- The last turning piece of a welding robot's wrist. It carries the torch, and the torch's cables run through it.
- Datum: the face that the torch mount bears on; sizes run back from it.
- Torch mount: 72 mm across, with a 43.95 mm pilot 4 mm long, four M4 screws on a 59 mm circle, and a 4 mm dowel on the same circle, 22.5° anticlockwise from a screw, seen from the torch.
- Front seal: 65 mm shaft, at 11 to 15 mm.
- Bearing: 60 mm bore, at 19 to 27 mm.
- Drive gear: 52 mm bore, at 27 to 65 mm, locked by a 4 mm pin at 41 mm.
- Rear seal: 50 mm shaft, at 91 to 95 mm.
- Inside: a 22 mm welding lead and a 5 mm signal cable. The piece turns round them: they end in a rotary coupling and a slip ring in the torch.
- Zeroing: a 4 mm pin in the rim, at 5 mm, midway between the two screws on either side of the dowel. A gauge block is laid against it and a pin in the housing behind.
- Load: 8 kg; 42 N m peak about the axis. Up to 120 rpm.
- 30 a year.

Everything is fitted from the rear: front seal, bearing, gear, rear seal. The outside therefore steps down backwards, from 72 through 65, 60 and 52 to 50 mm, and is turned from C45 in line with the bore. The seals run directly on the steel.

The bore is 44 mm throughout. It serves as the torch's pilot and has room to turn round the cables. At the rear seal this leaves a 3 mm wall. The gear's seat is 4 mm thick and carries 42 N m at only 3 MPa.

The gear is pressed on at 52.08 mm and pinned through the wall. The bearing's inner ring is held between the gear and the 65 mm shoulder, so it needs no nut. The flange itself is 9.5 mm thick. Its M4 threads are 6 mm deep, and a reamed 4 mm hole fixes the torch's angle. A reamed hole in the rim takes a pin for zeroing the axis.

CAD program (OpenSCAD, mm):

```openscad
// Tool flange.

$fn = 96;
eps = 0.01;

HAND = 75;
PITCH = 0.7;  // M4

ZERO_D = 4;
ZERO_DEPTH = 6;
TWIST_ZERO = 45;

HAND_REAR = -28;
J6_BEARING_X = 48;
TORCH_CIRCLE_D = 59;
TORCH_DOWEL = 22.5;
BEVEL_PIN = [22, 0, 34];

// A hole down from z = 0. above: how far a rough face may stand over the place; point: the cone's height, in diameters.
module drill(d, depth, above = eps, point = 0.182) {
    translate([0, 0, -depth])
        cylinder(d = d, h = depth + above);
    if (point > 0)
        rotate_extrude()
            polygon([[0, -depth - d * point], [d / 2, -depth], [d / 2, -depth + eps], [0, -depth + eps]]);
}

// Blind threads, drilled three pitches deeper.
module tapped(d, depth) {
    drill(d, depth, point = 0);
    drill(d - PITCH, depth + ceil(3 * PITCH));
}

module zero_hole() {
    drill(ZERO_D, ZERO_DEPTH, above = 1, point = 0.29);
}

module spindle() {
    rotate_extrude($fn = 192)
        polygon([
            [44 / 2, HAND_REAR + 1],
            [44 / 2 + 1, HAND_REAR],
            [50 / 2 - 1, HAND_REAR],
            [50 / 2, HAND_REAR + 1],
            [50 / 2, 6],
            [52.08 / 2, 9],
            [52.08 / 2, J6_BEARING_X + 0.2],
            [60 / 2 - 0.4, J6_BEARING_X + 0.2],
            [60 / 2, J6_BEARING_X + 0.2 + 0.4],
            [60 / 2, J6_BEARING_X + 8],
            [65 / 2 - 0.6, J6_BEARING_X + 8],
            [65 / 2, J6_BEARING_X + 8 + 0.6],
            [65 / 2, HAND - 9.5],
            [72 / 2, HAND - 9.5],
            [72 / 2, HAND - 0.5],
            [72 / 2 - 0.5, HAND],
            [44 / 2 + 0.8, HAND],
            [44 / 2, HAND - 0.8]
        ]);
}

// The hollow twist spindle; z is the distance forward from the wrist centre. The face that the torch mount bears on, the brief's datum, is z = 75.
module tool_flange() {
    difference() {
        spindle();

        // torch screws
        for (angle = [0 : 90 : 270])
            rotate([0, 0, angle])
                translate([TORCH_CIRCLE_D / 2, 0, HAND])
                    tapped(4, 6);

        // torch dowel
        rotate([0, 0, TORCH_DOWEL])
            translate([TORCH_CIRCLE_D / 2, 0, HAND])
                drill(4, 7);

        // bevel pin, through the wall
        translate(BEVEL_PIN + [4.1, 0, 0])
            rotate([0, 90, 0])
                drill(4, 4.5, point = 0);

        // twist zero
        rotate([0, 0, TWIST_ZERO])
            translate([36, 0, HAND - 5])
                rotate([0, 90, 0])
                    zero_hole();
    }
}

tool_flange();
```
